A humanoid robot's leg hangs from a drive whose round aluminium body, 136 mm in diameter, lies in a half-round saddle at the hip; this part closes the saddle from the front and keeps the body from turning against 175 N m. Taking the drive's axis as datum, the saddle is 27 mm wide, ends 0.5 mm behind the vertical plane through the axis, and has four M5 threads 9 mm deep, 76.5 mm above and below the axis and 6.5 mm to each side of its middle. The thigh's cover swings round the joint with an inside radius of 86 mm; a hundred are needed a year, for indoor use.

Friction has to hold 175 / 0.068 = 2.6 kN at the drive's surface. Four M5 screws at about 6 kN each press the halves together with 24 kN. At a friction of 0.15 on both halves that holds 2 × 0.15 × 24 = 7.2 kN, so no key is needed in the drive's body.

The strap stops 0.5 mm short of the axis plane. With the saddle's own 0.5 mm this leaves a 1 mm gap, so the screws squeeze the drive and not the two halves. The band is 7 mm thick, and the ears' corners lie 84 mm from the axis, inside the thigh cover's sweep. The ears are about 11.5 mm thick, and each screw head gets a flat spot-faced seat.

The profile is the same across the whole 27 mm width, so it is milled from a block from one side, with the screw holes from the front. 6061 is enough here.

The part in FreeCAD (millimetres):

```python
"""Hip strap."""

import math
import FreeCAD as App
import Part
from FreeCAD import Vector

CLEARANCE, COUNTERBORE = 5.5, 9  # M5
THIGH_D = 136
SADDLE_W = 27
SADDLE_R = 75
EAR_Z = 83
EAR_T = 12
EAR_GRIP = 11.8
STRAP_SCREWS = [(x, z) for x in (-6.5, 6.5) for z in (-76.5, 76.5)]
X = Vector(1, 0, 0)
Y = Vector(0, 1, 0)


def belt(wheels):
    """A face in y, z whose edge runs anticlockwise round circles (y, z, r); r < 0 is a hollow, r = 0 a corner."""
    runs = []
    for (y0, z0, r0), (y1, z1, r1) in zip(wheels, [*wheels[1:], wheels[0]]):
        heading = math.atan2(z1 - z0, y1 - y0) + math.asin((r0 - r1) / math.hypot(y1 - y0, z1 - z0))
        normal = Vector(0, math.sin(heading), -math.cos(heading))
        runs.append((Vector(0, y0, z0) + normal * r0, Vector(0, y1, z1) + normal * r1))
    edges = []
    for (a, b), (c, _), (y, z, r) in zip(runs, [*runs[1:], runs[0]], [*wheels[1:], wheels[0]]):
        edges.append(Part.LineSegment(a, b).toShape())
        if r:
            # every arc is less than half a turn
            centre = Vector(0, y, z)
            middle = centre + (b + c - centre * 2).normalize() * abs(r)
            edges.append(Part.Arc(b, middle, c).toShape())
    return Part.Face(Part.Wire(edges))


# Half a ring with two ears, behind the pitch axis
outline = belt([(-0.5, EAR_Z, 0), (-EAR_T, EAR_Z, 0), (-EAR_T - 6.5, EAR_Z - 2, -6), (0, 0, SADDLE_R),
                (-EAR_T - 6.5, -EAR_Z + 2, -6), (-EAR_T, -EAR_Z, 0), (-0.5, -EAR_Z, 0)])
strap = outline.translated(X * (-SADDLE_W / 2)).extrude(X * SADDLE_W)
strap = strap.cut(Part.makeCylinder(THIGH_D / 2, 80, Vector(-40, 0, 0), X))

# Clearance holes for screws, counterbored
for x, z in STRAP_SCREWS:
    start = Vector(x, -32, z)
    strap = strap.cut(Part.makeCylinder(COUNTERBORE / 2, 32 - EAR_GRIP, start, Y))
    strap = strap.cut(Part.makeCylinder(CLEARANCE / 2, 32, start, Y))

result = strap.removeSplitter()
Part.show(result)
```
